- Takes 1 W from a video board inside a small plastic drone and spreads it to the body's side walls.
- Datum (mm): the centre of the deck it lies on, deck surface z = 0, y toward the tail.
- Video board: 16.6 in x by 16 in y, laid on top with thermal tape.
- Side walls: 26.4 apart at the deck, opening slightly upward.
- Keep clear: air vents 1.2 × 3 at x ±12.4, y 0 and 4; ⌀3 posts at (±10.6, −3.6) and (±4.9, 10.6); live battery contacts forward of y −9.
- A circuit board lies above, from z 4.0.
- Every gram counts in flight.
- 200,000 a year.

Plastic walls take up heat only over a large area, so the part is a shallow channel: a floor under the video board and a flange 3.6 mm high against each wall. It is 26.3 mm wide, which drops between walls 26.4 mm apart.

Its 17 mm length ends 0.5 mm short of the live contacts and 0.6 mm short of the rear posts. On each side a window 11.2 mm long opens the floor over the vents and round the side post, and runs 1.3 mm up the flange.

Four bridges, each 2.9 mm wide, are left to carry the heat outward. With 0.25 W in each over about 5.7 mm, the drop is 0.25 × 0.0057 / (138 × 0.87 × 10⁻⁶) = 12 K. That is acceptable, so 0.3 mm aluminium is enough and adds little weight. Alloy 5052 takes the 0.4 mm inside bends, and a progressive die blanks and folds the piece.

The model, in OpenSCAD:

```openscad
// Heat spreader.
// A shallow channel on the deck, whose flanges lie against the side walls.

$fn = 96;
eps = 0.01;

// leads the board's heat to both side walls
spreader_w = 26.3;
spreader_l = 17;
spreader_h = 3.6;
spreader_t = 0.3;
spreader_r = 0.4;  // inside the bends

// over the vents and round the bosses
window_start = 8.8;  // from the middle
window_length = 11.2;
window_height = 1.3;

module rectangle(x0, x1, y0, y1, r) {
    offset(r = r) offset(delta = -r)
        translate([x0, y0]) square([x1 - x0, y1 - y0]);
}

module channel_outline(inset) {
    rectangle(inset - spreader_w / 2, spreader_w / 2 - inset,
              inset, 2 * spreader_h, spreader_r + spreader_t - inset);
}

module channel_profile() {
    intersection() {
        difference() {
            channel_outline(0);
            channel_outline(spreader_t);
        }
        translate([-spreader_w, 0]) square([2 * spreader_w, spreader_h]);
    }
}

module heat_spreader() {
    difference() {
        rotate([90, 0, 0])
            linear_extrude(height = spreader_l, center = true)
                channel_profile();

        for (side = [0, 1])
            mirror([side, 0, 0])
                translate([0, 0, -eps])
                    linear_extrude(height = window_height + eps)
                        rectangle(window_start, spreader_w,
                                  -window_length / 2, window_length / 2, 0.6);
    }
}

heat_spreader();
```
